A gearmotor stands beside an actuator's tube, out in the sun and rain. It needs a cover, 2,000 a year. The only loads are the clamping of two rods and knocks in transport.

Heights are from the sealed deck on which the cover stands; the other datum is the tube's axis.
- Deck: 62 mm wide, front edge 65 mm ahead of the axis, front corners cut off by 11 mm.
- The tube's flat front face is 21 mm ahead.
- Motor: 36 mm in diameter up to 41.6 mm and 35.6 mm from there to its far end at 95.6 mm, centred 43 mm ahead, with its leads on top. A boss in the middle of that end, 13 mm in diameter, rises to 98.6 mm.
- Two M4 rods, 47 mm ahead and 23.5 mm either side, rise to 118.6 mm and take washers and dome nuts.
- A second cover, over the end switches, beds in sealant on this one at 113.6 mm. The switches' leads pass between the two, 18.5 mm right and 28.8 mm ahead.
- A foam strip, 10 mm high and 3 mm thick, is stuck to the tube's face just below 113.6 mm, to shut the slot behind the cover.

It is a deep cup upside down, which suits injection moulding. ASA because it stays sound in sunlight without paint.

A cup this deep needs draft to leave the mould: 1 degree all round. The draft also makes the rear seal work. At the deck the back wall stands 0.2 mm off the tube. Near the top the slot has opened to about 2.1 mm, which squeezes the 3 mm foam by roughly a third.

The walls are 2 mm and the top 2.5 mm. Draft narrows the inside, and the motor's far end still has about 0.3 mm at the back. Above the motor, 12.5 mm is left for its leads to turn.

The rods pass through 4.5 mm holes in the top and pull the rim down onto the deck's seal, so the cover needs no flange or screws of its own.

The switch leads leave through a collar 6 mm high. Water that gets onto the top has to climb it before it can run in.

CAD program (CadQuery, mm):

```python
"""Motor cover. The end switches' leads leave through a raised collar under the switch cover."""

import cadquery as cq

MOULD_BLEND = 0.6  # inside corners of mouldings
CASE_WIDTH = 62
CASE_FRONT = -65
DECK_TOP = 41
DECK_GAP = 0.4
TUBE_FOOT = DECK_TOP + DECK_GAP
TUBE_DEPTH = 42
MOTOR_COVER_TOP = 155
TIE_RODS = [(-23.5, -47), (23.5, -47)]
REED_WIRE_HOLE = (18.5, -28.8)
WIRE_COLLAR = 6
CLEAR = {2: 2.4, 3: 3.4, 4: 4.5, 5: 5.5, 6: 6.6, 8: 9}  # ISO 273 medium


def pad(width, height, r):
    return cq.Sketch().rect(width, height).vertices().fillet(r)


def case_plan(inset, back):
    x = CASE_WIDTH / 2 - inset
    right = [
        (x - 11 + 0.6 * inset, CASE_FRONT + inset),
        (x, CASE_FRONT + 11 + 0.4 * inset),
        (x, back - inset),
    ]
    corners = right + [(-cx, cy) for cx, cy in reversed(right)]
    return cq.Sketch().polygon(corners + corners[:1]).vertices().fillet(5 - inset)


height, back, wall = MOTOR_COVER_TOP - TUBE_FOOT, -TUBE_DEPTH / 2 - 0.2, 2
wire_x, wire_y = REED_WIRE_HOLE

cover = (
    cq.Workplane("XY")
    .placeSketch(case_plan(0, back))
    .extrude(height, taper=1)
    .faces(">Z")
    .edges()
    .fillet(1.2)
)

# raised collar, blended into the top
collar = (
    cq.Workplane("XY", origin=(wire_x, wire_y, height))
    .placeSketch(pad(11, 7, 3))
    .extrude(WIRE_COLLAR, taper=1)
)
collar_foot = cq.selectors.BoxSelector(
    (wire_x - 6, wire_y - 4, height - 0.5),
    (wire_x + 6, wire_y + 4, height + 0.5),
    boundingbox=True,
)
cover = cover.union(collar).edges(collar_foot).fillet(MOULD_BLEND)

cavity = (
    cq.Workplane("XY")
    .placeSketch(case_plan(wall, back))
    .extrude(height - 2.5, taper=1)
    .faces(">Z")
    .edges()
    .fillet(MOULD_BLEND)
)
tie_rod_holes = (
    cq.Workplane("XY", origin=(0, 0, height - 3))
    .pushPoints(TIE_RODS)
    .circle(CLEAR[4] / 2)
    .extrude(3)
)
wire_hole = (
    cq.Workplane("XY", origin=(wire_x, wire_y, height - 3))
    .placeSketch(pad(8, 4, 1.5))
    .extrude(WIRE_COLLAR + 3, taper=1)
)

result = cover.cut(cavity).cut(tie_rod_holes).cut(wire_hole)
```
